- Keeps a breaker's long main shaft from bowing upward near its middle.
- Datum: the shaft's axis. The shaft is 25 mm across, turns back and forth by 40°, each way in a few hundredths of a second, and already lies in its end bearings when this part is fitted.
- Mounting: the outer face of a 3 mm steel wall, whose lower edge is 19 mm above the axis. The wall has two 8.4 mm holes, 31 mm above the axis and 12 mm either side.
- Load: about 2 kN upward while the breaker is closed, with a shock at each closing.
- The wall is welded, so its holes may be a few tenths off.
- Little grease, no regular service; 3000 a year.

The load only points upward, and the shaft is already in place, so a half bearing is enough. It is open below and drops over the shaft.

Bronze CuSn12 runs on steel with little grease and needs no separate bush. At 8 mm thickness the pressure is 2000 / (25 × 8) = 10 MPa, which is modest. The 40° swing is quick, but the shaft slides only π × 25 × 40 / 360 = 9 mm each time, too little to heat the bronze. The piece is milled from plate, 44 x 48 mm.

The seat is 25.1 mm wide, so the shaft turns freely until it starts to bow. Its flanks reach 7 mm below the axis and also guide the shaft sideways.

Two M8 screws clamp the saddle to the wall. Its holes are 9 mm, so with the wall's own clearance it can be set on the shaft before the screws are tightened. At 25 N m each screw pulls about 16 kN. A bare 13 mm head on the 9 mm hole would press with 230 MPa and sink into the bronze, which yields at about 150 MPa. So a plain washer, 16 mm across, goes under each head and brings this down to 120 MPa. At a friction of 0.1 the two screws then hold 3.2 kN, against the steady load of 2 kN. The shock at each closing comes on top, and its size is not known. If both together pass 3.2 kN, the saddle slips up as far as the holes allow, and the shaft can bow. So a trial over some thousand closings must still show that the saddle stays put; if it creeps, it must also be pinned to the wall.

CAD program (FreeCAD, mm):

```python
"""Saddle. Half bearing that takes the upward thrust near the middle of the main shaft. The shaft's axis is z, and y points up."""

import FreeCAD as App
import Part
from FreeCAD import Vector

MAIN = (162, 176)
MAIN_D = 25
LEVER_T = 8
SADDLE_SCREWS = [(MAIN[0] + x, MAIN[1] + 31) for x in (-12, 12)]


def from_pivot(point, pivot):
    return point[0] - pivot[0], point[1] - pivot[1]


plate = Part.makeBox(44, 48, LEVER_T, Vector(-22, -7, -LEVER_T / 2))
plate = plate.makeFillet(4, [e for e in plate.Edges if e.BoundBox.ZLength > LEVER_T / 2])

# Round seat for the shaft, open at the bottom
r = (MAIN_D + 0.1) / 2
arc = Part.Arc(Vector(r, 0, -LEVER_T), Vector(0, r, -LEVER_T), Vector(-r, 0, -LEVER_T)).toShape()
sides = Part.makePolygon([
    Vector(-r, 0, -LEVER_T),
    Vector(-r, -20, -LEVER_T),
    Vector(r, -20, -LEVER_T),
    Vector(r, 0, -LEVER_T),
])
seat = Part.Face(Part.Wire([arc] + sides.Edges)).extrude(Vector(0, 0, 2 * LEVER_T))
part = plate.cut(seat)

for p in SADDLE_SCREWS:
    x, y = from_pivot(p, MAIN)
    part = part.cut(Part.makeCylinder(4.5, 2 * LEVER_T, Vector(x, y, -LEVER_T)))

result = part
Part.show(result)
```
